A robot's forearm rolls about its own length on this piece, which joins the wrist to its drive and lets a cable bundle through a clear bore of at least 75 mm. Measured forward from the back face of the rear taper bearing (bore 120, 29 wide), the front taper bearing (bore 140) lies from 318 to 350, a lip seal for a 175 shaft from 352 to 365, and the wrist's face at 469. The wrist brings a 110 spigot 5 long, ten M10 clearance holes on a 148 circle and a 10 mm dowel on that circle. A gear wheel seats 8 mm behind the datum, over a 120 diameter, with ten M8 clearance holes on a 100 circle and an 8 mm dowel on that circle. Each dowel lies midway between two screw holes. The housing leaves 152 between the bearings. Bending reaches 5 kN m at the front bearing in a hard stop and torque 1.8 kN m; gear oil must stay out of the bore. 400 are needed a year.

Everything here is round and concentric, so I turn it from thick-walled C45 tube and grind the seats. The diameters fall from front to back: 175 for the seal, 140 for the front bearing, 122 between, 120 at the rear. The large bearing ring can then slide on from behind, up to the shoulder at 350.

The bore is 80. The 122 length behind the front bearing is the weakest in bending: 5 kN m over 145,000 mm³ gives 34 MPa. At the rear, the wall is 20 thick and takes the M8 threads in its middle.

The front 105 mm are bored to 110. That takes the wrist's spigot and saves 3.7 kg, and still leaves 32.5 mm of wall for the M10 threads. A 2.8 mm chamfer on the rear outer corner holds an O-ring against the gear wheel and keeps the oil out of the bore.

The model, in build123d:

```python
"""Arm tube. z = 0 on the back face of the rear bearing; forward, toward the wrist, is -z."""

import math
from dataclasses import dataclass, replace
from build123d import *

SHOULDER = (-320, 680)  # axis 2 in the frame: x, z
LOWER_ARM, ELBOW_OFFSET, FOREARM, WRIST = 975, 200, 887, 200
POSE = {1: 0, 2: 50.5, 3: 0.5, 4: -6, 5: 1, 6: 0}
CONE_GRIP = 0.02
SEAT_GRIPS = {47: 0.025, 52: 0.035, 72: 0.035, 125: 0.05, 165: 0.03, 190: 0.03}  # off the bore for an outer ring: N7 in aluminium, M7 in iron
GLAND = 2.8
LEAD = 0.5  # lead-in chamfer
RAMP = (3, 20)  # lead-in for an O-ring: length, angle
METRIC = {3: (0.5, 3.4, 5.5, 2.5, 6.5), 4: (0.7, 4.5, 7, 3, 8), 5: (0.8, 5.5, 8.5, 4, 10), 6: (1, 6.6, 10, 5, 11), 8: (1.25, 9, 13, 6, 15),
          10: (1.5, 11, 16, 8, 18), 12: (1.75, 13.5, 18, 10, 20), 16: (2, 17.5, 24, 14, 26), 24: (3, 26, 36, 19, 46)}
TUBE_AT = (0, ELBOW_OFFSET)  # y, z
COLLAR_FACE = -182
MOTOR4_SEAT = 148
MOTOR4_AT = (-260, 160)
FORK_BACK = 525
NECK_LENGTH = 77
TUBE_D = 175
CUT = Mode.SUBTRACT


def spot(axis, level, u=0.0, v=0.0):
    """The point at that level along an axis; u and v are the two other coordinates, in the order x, y, z."""
    return Vector({"X": (level, u, v), "Y": (u, level, v), "Z": (u, v, level)}[axis])


def polar(r, angle, centre=(0, 0)):
    return centre[0] + r * math.cos(math.radians(angle)), centre[1] + r * math.sin(math.radians(angle))


def circle_of(d, count, start=None):
    return tuple(polar(d / 2, (180 / count if start is None else start) + 360 * k / count) for k in range(count))


def corners_of(u, v):
    return (u, v), (-u, v), (-u, -v), (u, -v)


def oblong(u0, u1, v0, v1, r=0):
    return [(u0, v0, r), (u1, v0, r), (u1, v1, r), (u0, v1, r)]


def quartered(corners):
    """An outline from its first quarter."""
    return [(*tuple(Vector(c[0], c[1]).rotate(Axis.Z, 90 * k))[:2], *c[2:]) for k in range(4) for c in corners]


def disc(d, centre=(0, 0)):
    return Face(Wire.make_circle(d / 2, Plane(origin=(*centre, 0))))


def discs(*circles):
    """One face from overlapping circles (d, centre)."""
    first, *rest = [disc(*c) for c in circles]
    return first.fuse(*rest).clean().face()


def revolved(profile, axis="Z", centre=(0, 0)):
    """The half section (r, level), revolved about an axis."""
    section = Face(Wire.make_polygon([spot(axis, level, centre[0], centre[1] - r) for r, level in profile]))
    return Solid.revolve(section, 360, Axis(spot(axis, 0, *centre), spot(axis, 1)))


def stepped(start, *steps):
    """One side of a half section from its steps (diameter, up to level)."""
    side = []
    for d, end in steps:
        side += [(d / 2, start), (d / 2, end)]
        start = end
    return side


def section(outside, inside=None, edge=LEAD):
    """A closed half section from its outer and inner side, both rising, with its square outer edges chamfered."""
    p = [Vector(*q) for q in outside + (inside or [(0, outside[0][1]), (0, outside[-1][1])])[::-1]]
    closed = []
    for before, here, after in zip(p[-1:] + p, p, p[1:] + p[:1]):
        a, b = here - before, after - here
        square = edge and here.X > 0 and a.normalized().cross(b.normalized()).Z > 0.999 and min(a.length, b.length) > 2.2 * edge
        closed += [here - a.normalized() * edge, here + b.normalized() * edge] if square else [here]
    return [(round(q.X, 3), round(q.Y, 3)) for q in closed]


@dataclass(frozen=True)
class Seat:
    """A flat face: the way it looks ("+Z", "-Y"), its level on that axis, and its middle."""
    way: str
    level: float
    centre: tuple = (0, 0)

    @property
    def sign(self):
        return 1 if self.way[0] == "+" else -1

    @property
    def out(self):
        return spot(self.way[1], self.sign)

    def point(self, u=0.0, v=0.0, above=0.0):
        return spot(self.way[1], self.level + self.sign * above, self.centre[0] + u, self.centre[1] + v)

    def place(self, u=0.0, v=0.0, above=0.0):
        return Plane(self.point(u, v, above), x_dir=spot(self.way[1], 0, 1, 0), z_dir=self.out).location

    def raised(self, by):
        return replace(self, level=self.level + self.sign * by)

    def flipped(self):
        return replace(self, way="+-"[self.sign > 0] + self.way[1])


FLAT = Seat("+Z", 0)


@dataclass(frozen=True)
class Holes:
    """Holes in a seat. kind: drill, ream or tap; sink: diameter and depth of a counterbore; proud: how far metal may stand above the seat."""
    seat: Seat
    points: tuple
    d: float
    depth: float
    kind: str = "drill"
    through: bool = True
    sink: tuple = ()
    proud: float = 0
    fine: float = 0

    @property
    def pitch(self):
        return self.fine or METRIC[self.d][0]

    @property
    def drill_d(self):
        return round(self.d - (self.pitch - 0.01 if self.kind == "tap" else (0.2 if self.d <= 13 else 0.5) * (self.kind == "ream")), 1)

    @property
    def drill_depth(self):
        return self.depth + (0 if self.through else 3 * self.pitch if self.kind == "tap" else 0.6 * (self.kind == "ream"))

    def tools(self):
        r, tip = self.drill_d / 2, -self.drill_depth
        full = -self.depth if self.kind == "tap" else tip
        side = stepped(self.proud, *([(self.sink[0], -self.sink[1])] if self.sink else []), (self.d, full))
        end = [(0, tip)] if self.through else [(r, full), (r, tip), (0, tip - 0.6 * r * (self.drill_d <= 25))]
        tool = revolved(list(dict.fromkeys([(0, self.proud), *side, *end])))
        return [tool.moved(self.seat.place(*p)) for p in self.points]


@dataclass(frozen=True)
class Bore:
    """A stepped bore in a seat, with a lead-in at each step: (diameter, depth), widest first.
    fine: which step is a close fit; ramp: an O-ring is pushed into that step; groove: diameter, depth of its near and its far flank."""
    seat: Seat
    steps: tuple
    lead: float = LEAD
    fine: int = None
    ramp: bool = False
    groove: tuple = ()

    def tools(self):
        side, top = [(0, 0)], 0
        for k, (d, depth) in enumerate(self.steps):
            long, angle = RAMP if self.ramp and k == self.fine else (self.lead, 45)
            side += [(d / 2 + long * math.tan(math.radians(angle)), -top), (d / 2, -top - long), (d / 2, -depth)]
            top = depth
        if self.groove:
            d, near, far = self.groove
            side[3:3] = [(side[2][0], -near), (d / 2, -near), (d / 2, -far), (side[2][0], -far)]
        return [revolved(list(dict.fromkeys([*side, (0, -top)]))).moved(self.seat.place())]


@dataclass(frozen=True)
class Bolts:
    """A pattern of socket screws. Its seat is the joint face, looking toward the heads; grip lies between that face and the heads."""
    points: tuple
    size: int
    length: int
    grip: float

    def tapped(self, seat, through=0):
        return Holes(seat, self.points, self.size, through or math.ceil(self.length - self.grip + 2 * METRIC[self.size][0]), "tap", bool(through))

    def clear(self, seat, thickness=0, proud=0):
        thickness = thickness or self.grip
        sink = (METRIC[self.size][4], thickness - self.grip) if thickness > self.grip or proud else ()
        return Holes(seat.raised(thickness), self.points, METRIC[self.size][1], thickness, sink=sink, proud=proud)


def machine(*features):
    """Takes bores, holes and marks out of the part that is being built."""
    for feature in features:
        add(feature.tools(), mode=CUT)


@dataclass(frozen=True)
class Gear:
    """Involute spur teeth, 20 degrees."""
    module: float
    teeth: int
    shift: float = 0
    backlash: float = 0.06

    @property
    def r(self):
        return self.module * self.teeth / 2

    @property
    def tip(self):
        return round(2 * (self.r + self.module * (1 + self.shift)), 2)

    def face(self):
        angle = math.radians(20)
        base, root = self.r * math.cos(angle), self.r - self.module * (1.25 - self.shift)
        involute = lambda a: math.tan(a) - a
        thick = (self.module * (math.pi / 2 + 2 * self.shift * math.tan(angle)) - self.backlash) / (2 * self.r) + involute(angle)
        half = lambda r: math.degrees(thick - involute(math.acos(min(base / r, 1))))
        low, high, pitch = max(base, root), self.tip / 2, 360 / self.teeth
        edges = []
        for k in range(self.teeth):
            on = lambda r, side, tooth=k: polar(r, tooth * pitch + side * half(r))
            edges += [Edge.make_three_point_arc(*[on(r, side) for r in (low, (low + high) / 2, high)]) for side in (-1, 1)]
            edges += [Edge.make_line(on(root, side), on(low, side)) for side in (-1, 1) if low > root]
            edges += [Edge.make_line(on(high, -1), on(high, 1)), Edge.make_line(on(root, 1), on(root, -1, k + 1))]
        return Face(Wire(edges))


BALL_BEARINGS = {"623": (3, 10, 4), "6001": (12, 28, 8), "6203": (17, 40, 12), "6205": (25, 52, 15), "6207": (35, 72, 17), "61818": (90, 115, 13)}
TAPER_BEARINGS = {"30204": (20, 47, 15.25), "32918": (90, 125, 23), "32924": (120, 165, 29), "32928": (140, 190, 32)}
BEARINGS = BALL_BEARINGS | TAPER_BEARINGS
SHIELD_THICK = 8
MOTOR_SPIGOT = 4


def bearing_seat(name):
    """Diameter and depth of the bore that an outer ring is pressed into."""
    _, outside, width = BEARINGS[name]
    return outside - SEAT_GRIPS[outside], width


def cone_seat(name):
    return BEARINGS[name][0] + CONE_GRIP


@dataclass(frozen=True)
class Key:
    """DIN 6885 A, on a shaft of diameter d."""
    name: str
    d: float
    width: float
    height: float
    length: float
    depth: float  # in the shaft


KEYS = {key.d: key for key in (Key("Key 5", 16, 5, 5, 14, 3), Key("Key 8", 24, 8, 7, 14, 4), Key("Key 10", 32, 10, 8, 18, 5))}


@dataclass(frozen=True)
class Motor:
    """A servo motor along z, its flange face on z = 0 and its shaft toward -z."""
    name: str
    size: float
    flat: float
    flute: tuple  # corner of the flute on the diagonal, its radius
    plate: float
    pilot: tuple  # diameter, height
    body: float  # where the rear shield ends
    cap: float
    stator: tuple  # outside, bore, start, stack length, end winding
    shrink: float  # off the housing's bore; the stator stays gripped up to 125 C
    shaft: tuple  # under the magnets, at the rear shoulder
    nose: tuple  # diameter and length of a keyed end; without one, the shaft ends in a pinion
    brake_key: Key
    bearings: tuple
    brake: tuple  # diameter, length, screw circle, screw
    tie: tuple  # u, v, screw
    mount: Bolts
    torque: float  # rated, N m; three times that for seconds
    grams: tuple  # stator, rotor
    pads: tuple = ()  # across the cooling pads, their width

    @property
    def long_name(self):
        return "Shoulder" if self.pads else self.name

    @property
    def shaft_name(self):
        return f"{'Wrist' if self.name == 'Small' and self.nose else self.long_name} motor shaft"

    @property
    def nose_root(self):
        return -self.pilot[1] - 2

    @property
    def nose_key_at(self):
        return (self.nose_root - self.nose[1]) / 2

    @property
    def brake_key_at(self):
        return self.body + 3 + self.brake_key.length / 2

    @property
    def plate_outline(self):
        return oblong(-self.size / 2, self.size / 2, -self.size / 2, self.size / 2, self.size / 2 - self.mount.points[0][0])

    @property
    def fluted(self):
        return quartered([(self.size / 2, self.flat / 2, 3), (self.flute[0], *self.flute), (self.flat / 2, self.size / 2, 3)])

    @property
    def profile(self):
        far, half = (v / 2 for v in self.pads or (0, 0))
        return quartered([(far, half, 2), (half + 17, half, 8), (half, half + 17, 8), (half, far, 2)]) if self.pads else self.fluted

    @property
    def front(self):
        return BEARINGS[self.bearings[0]]

    @property
    def rear(self):
        return BEARINGS[self.bearings[1]]

    @property
    def front_at(self):
        return self.plate + MOTOR_SPIGOT - self.front[2]

    @property
    def rear_at(self):
        return self.body - 6 - self.rear[2]

    @property
    def brake_pilot(self):
        return self.rear[1] - 9

    @property
    def stator_stop(self):
        return self.stator[2] + self.stator[3]

    @property
    def ring_d(self):
        return self.pilot[0] + 14

    @property
    def tie_points(self):
        return tuple(quartered([self.tie[:2]]))

    @property
    def flange_screws(self):
        return Bolts(self.tie_points, self.tie[2], 5 * round((self.plate + self.tie[2] - 1) / 5), self.plate - self.tie[2] - 1)

    @property
    def cap_screws(self):
        """They clamp cap and shield to the housing."""
        return Bolts(self.tie_points, self.tie[2], 10 * round((self.cap + 6) / 10), self.cap - 4)

    @property
    def lead_hole(self):
        """In the shield, beside the brake."""
        return Holes(FLAT, (polar((self.brake[0] + self.stator[0]) / 4 - 1, -120),), (self.stator[0] - self.brake[0]) // 3, SHIELD_THICK + MOTOR_SPIGOT)

    @property
    def brake_screws(self):
        return Bolts(circle_of(self.brake[2], 3), self.brake[3], self.brake[1] + 7, self.brake[1])

    @property
    def socket_seat(self):
        return Seat("+X", self.size / 2 - 2, (0, self.cap - 20))

    @property
    def socket(self):
        """Thread, body diameter and outlet height of the angled socket."""
        return (20, 26, 36) if self.size > 150 else (16, 20, 20)


SMALL = Motor("Small", 122, 76, (41, 8), 18, (50, 5), 150, 55, (104, 63, 40, 75, 14), 0.13, (31, 23), (), KEYS[16], ("6205", "6203"), (88, 28, 78, 4), (54, 28, 4),
              Bolts(corners_of(48, 48), 8, 30, 18), 8, (3300, 1100))
DOWELS = {6: 16, 8: 16, 10: 24, 12: 24}  # diameter: length


def dowel_holes(seat, d, *points, through=0):
    return Holes(seat, points, d, through or DOWELS[d] / 2 + 1, "ream", bool(through))


FAST_MESH, SLOW_MESH = 0.02, 0.01  # off each gear's tooth
MOTOR_PINION, FIRST_PINION, SECOND_PINION = PINIONS = Gear(1.5, 14, 0.3, FAST_MESH), Gear(2, 16, 0.3, SLOW_MESH), Gear(3, 16, 0.3, SLOW_MESH)
MOTOR_WALL = 36


@dataclass(frozen=True)
class Train:
    """Three spur stages on the floor of a gear case; the places of its four shafts."""
    floor: Seat
    motor: tuple
    first: tuple
    second: tuple
    out: tuple
    wheels: tuple

    @property
    def ratio(self):
        return math.prod(w.teeth / p.teeth for w, p in zip(self.wheels, PINIONS))

    def room(self):
        return discs((SMALL.pilot[0] + 8, self.motor), *[(w.tip + 7, at) for w, at in zip(self.wheels, (self.first, self.second, self.out))])

    def bearing_bores(self, seat):
        return [Bore(replace(seat, centre=at), (bearing_seat("30204"),), fine=0) for at in (self.first, self.second)]


def knee(a, from_a, b, from_b):
    """The point at these distances from a and b, to the left of the way from a to b."""
    span = math.dist(a, b)
    return polar(from_a, math.degrees(math.atan2(b[1] - a[1], b[0] - a[0]) + math.acos((from_a ** 2 + span ** 2 - from_b ** 2) / (2 * from_a * span))), a)


ROLL_WHEELS, TILT_WHEELS = (tuple(replace(p, teeth=count, shift=-p.shift) for p, count in zip(PINIONS, teeth)) for teeth in ((70, 72, 82), (84, 90, 66)))
ROLL_SPANS, TILT_SPANS = ([w.r + p.r for w, p in zip(wheels, PINIONS)] for wheels in (ROLL_WHEELS, TILT_WHEELS))
ROLL_SECOND = polar(ROLL_SPANS[2], 176, TUBE_AT)
TRAIN4 = Train(Seat("+X", MOTOR4_SEAT + MOTOR_WALL), MOTOR4_AT, knee(ROLL_SECOND, ROLL_SPANS[1], MOTOR4_AT, ROLL_SPANS[0]), ROLL_SECOND, TUBE_AT, ROLL_WHEELS)
FRONT_BEARING_AT = COLLAR_FACE + 16


def turned(profile, *features):
    with BuildPart() as piece:
        with BuildSketch(Plane.XZ):
            Polygon(*profile, align=None)
        revolve(axis=Axis.Z)
        machine(*features)
    return piece.part


TUBE_FRONT, TUBE_SHOULDER, TUBE_END = FORK_BACK + NECK_LENGTH - FOREARM - TRAIN4.floor.level, FRONT_BEARING_AT - TRAIN4.floor.level, 8
TUBE_BORE, TUBE_MOUTH = 80, 110
TUBE_FRONT_SCREWS, TUBE_REAR_SCREWS = Bolts(circle_of(148, 10), 10, 35, 21), Bolts(circle_of(100, 10), 8, 30, 16)
TUBE_FRONT_DOWEL, TUBE_REAR_DOWEL = (74, 0), (50, 0)
TUBE_SECTION = section(stepped(TUBE_FRONT, (TUBE_D, TUBE_SHOULDER), (cone_seat("32928"), TUBE_SHOULDER + 34), (122, -34), (cone_seat("32924"), TUBE_END - GLAND)) + [(cone_seat("32924") / 2 - GLAND, TUBE_END)],
                       stepped(TUBE_FRONT, (TUBE_MOUTH, TUBE_FRONT + 105), (TUBE_BORE, TUBE_END)), 1)
TUBE_HOLES = [TUBE_FRONT_SCREWS.tapped(Seat("-Z", TUBE_FRONT)), TUBE_REAR_SCREWS.tapped(Seat("+Z", TUBE_END)), dowel_holes(Seat("-Z", TUBE_FRONT), 10, TUBE_FRONT_DOWEL), dowel_holes(Seat("+Z", TUBE_END), 8, TUBE_REAR_DOWEL)]


def through(thickness, points, d, kind="drill", **more):
    return Holes(Seat("+Z", thickness), tuple(points), d, thickness, kind, **more)


BASE = Pos()
FRAME = Rot(0, 0, POSE[1])
LOWER = FRAME * Pos(SHOULDER[0], 0, SHOULDER[1]) * Rot(0, -POSE[2], 0)
ELBOW = LOWER * Pos(0, 0, LOWER_ARM) * Rot(0, -POSE[3], 0)
FORK = ELBOW * Pos(-FOREARM, 0, ELBOW_OFFSET) * Rot(-POSE[4], 0, 0)
TILT = FORK * Rot(0, -POSE[5], 0)
HEAD = TILT * Pos(-WRIST, 0, 0) * Rot(-POSE[6], 0, 0)
LINKS = {"base": BASE, "frame": FRAME, "lower arm": LOWER, "elbow": ELBOW, "fork": FORK, "tilt": TILT, "flange": HEAD, "slide": HEAD}


def on(body, *points, frame=Pos()):
    return [(body, (LINKS[body] * frame * Pos(*p)).position) for p in points]


result = turned(TUBE_SECTION, *TUBE_HOLES)
```
